Hands must be kept off the four live screws on top of a relay, while a 6 mm driver still reaches them. The piece pulls off by hand, stays on against a 5 N lift, and leaves a lamp and label underneath readable.

Datum: centre of the housing's top face, which is 57.6 x 44.6; mm.

- Screws at (±14, ±22.75). At +y the 8 mm hexagon heads end 1.9 below datum, but rise 2.8 when a thick wire is clamped. At -y the heads lie lower.
- Two U notches run down the housing, open to its ends and rounded about y ±23.8. They are 10.2 wide at the top and 10.05 at 7 below.
- Each notch wall has a dent 0.24 deep and 3.5 long, centred on y ±27, from 7 to 8.8 below datum.

Room above datum: 6. V-0 plastic. 200,000 a year.

The label must stay readable, so the guard is moulded in clear polycarbonate V-0.

Laid flat on the housing, a plate would clear the screws by 1.9 mm and foul them over a thick wire. Side rails 1.2 mm high raise it to 3.1 mm, against the 2.8 needed. The plate is 1.2 mm thick, with 7 mm holes for the driver.

Two U-shaped sleeves reach 9 mm down into the notches. Their 1.1 mm legs carry four barbs, which stand about 0.2 mm beyond the notch walls; the legs spring in by that much and click into the dents. The lead-in slopes at 20 degrees to the push and the holding face at 35, so the guard goes on more easily than it comes off, yet needs no tool. The holding force has to be tested.

Lips 1.5 mm deep overlap the housing's ends with 0.2 mm of play. The barbs are low enough to strip from the mould.

The part in CadQuery (millimetres):

```python
"""Guard. Its side rails stand on z = 0."""

from math import radians, tan
import cadquery as cq

WIDTH = 45
CORNER_R = 1
FIX_PITCH = 47.6
HOUSING_L, HOUSING_H = 58, 21.5
DRAFT = 0.5
PLAY = 0.1
SLACK = 0.2
EDGE_R = 0.4
NOTCH_W = 9.8
GUARD_T, GUARD_HOLE_D = 1.2, 7
RAIL_H = 1.2  # side rails carry the plate 3.1 clear of the output screws, so that it seats over 6 mm2 of wire
LIP_T, LIP_H = 1, 1.5
SLEEVE_T, SLEEVE_H = 1.1, 9
CATCH_Y, CATCH_Z, CATCH_HOLD, CATCH_LEAD = 27, -7, 35, 20  # barbs on the sleeves' legs click into dents in the notches
CATCH = (0.25, 0.3, 2.5)
TERMINAL_X, TERMINAL_Y = 14, 22.75
LEAN = HOUSING_H * tan(radians(DRAFT))  # what each wall leans in over its height
SLEEVE_W = NOTCH_W + 2 * (LEAN - PLAY)
GUARD_W, GUARD_L = WIDTH - 2 * LEAN, HOUSING_L + 2 * (LIP_T + SLACK - LEAN)
GUARD_H = RAIL_H + GUARD_T
UP = (True, True, False)


def hanging(z):
    """A level that faces down, for what is drafted downward."""
    return cq.Workplane(cq.Plane(origin=(0, 0, z), xDir=(-1, 0, 0), normal=(0, 0, -1)))


def notches(width, end, top, height):
    """Two drafted U shapes round the fixing screws, flat at the ends."""
    y = FIX_PITCH / 2 + PLAY
    return (
        hanging(top)
        .moveTo(-width / 2, end)
        .lineTo(-width / 2, y)
        .threePointArc((0, y - width / 2), (width / 2, y))
        .lineTo(width / 2, end)
        .close()
        .extrude(height, taper=DRAFT)
        .mirror("XZ", union=True)
    )


def catches(reach, crest, length):
    """A bar across each notch with a barb at both ends: its holding face is above, its lead-in below."""
    root, hold, lead = SLEEVE_W / 2, reach / tan(radians(CATCH_HOLD)), reach / tan(radians(CATCH_LEAD))
    return (
        cq.Workplane("XZ", origin=(0, -CATCH_Y, CATCH_Z))
        .polyline([(0, -hold - crest - lead), (root, -hold - crest - lead), (root + reach, -hold - crest),
                   (root + reach, -hold), (root, 0), (0, 0)])
        .close()
        .extrude(length / 2, both=True)
        .mirror("YZ", union=True)
        .mirror("XZ", union=True)
    )


outline = cq.Sketch().rect(GUARD_W, GUARD_L).vertices().fillet(CORNER_R)
guard = (
    hanging(GUARD_H)
    .placeSketch(outline)
    .extrude(GUARD_H + LIP_H, taper=DRAFT)
    .cut(cq.Workplane("XY", origin=(0, 0, -LIP_H)).box(WIDTH, GUARD_L - 2 * LIP_T, LIP_H, centered=UP))
    .cut(cq.Workplane("XY").box(GUARD_W - 2 * GUARD_T, GUARD_L - 2 * LIP_T, RAIL_H, centered=UP))
)

sleeves = notches(SLEEVE_W, GUARD_L / 2 - GUARD_T * tan(radians(DRAFT)), RAIL_H, RAIL_H + SLEEVE_H)
roots = cq.selectors.BoxSelector(
    (-TERMINAL_X, -(GUARD_L - LIP_T) / 2, RAIL_H - PLAY),
    (TERMINAL_X, (GUARD_L - LIP_T) / 2, RAIL_H + PLAY),
)
guard = guard.union(sleeves).edges(roots).fillet(EDGE_R)

# lands without draft, over which the barbs strip from the mould
lands = (
    cq.Workplane("XY", origin=(0, 0, CATCH_Z))
    .pushPoints([(0, -CATCH_Y), (0, CATCH_Y)])
    .box(SLEEVE_W, CATCH[-1], RAIL_H - CATCH_Z, centered=UP)
)
sleeve_bores = notches(SLEEVE_W - 2 * SLEEVE_T, GUARD_L, GUARD_H, GUARD_H + SLEEVE_H)
holes = (
    cq.Workplane("XY", origin=(0, 0, RAIL_H))
    .rarray(2 * TERMINAL_X, 2 * TERMINAL_Y, 2, 2)
    .circle(GUARD_HOLE_D / 2)
    .extrude(GUARD_T)
)

result = guard.union(lands).union(catches(*CATCH)).cut(sleeve_bores).cut(holes)
```
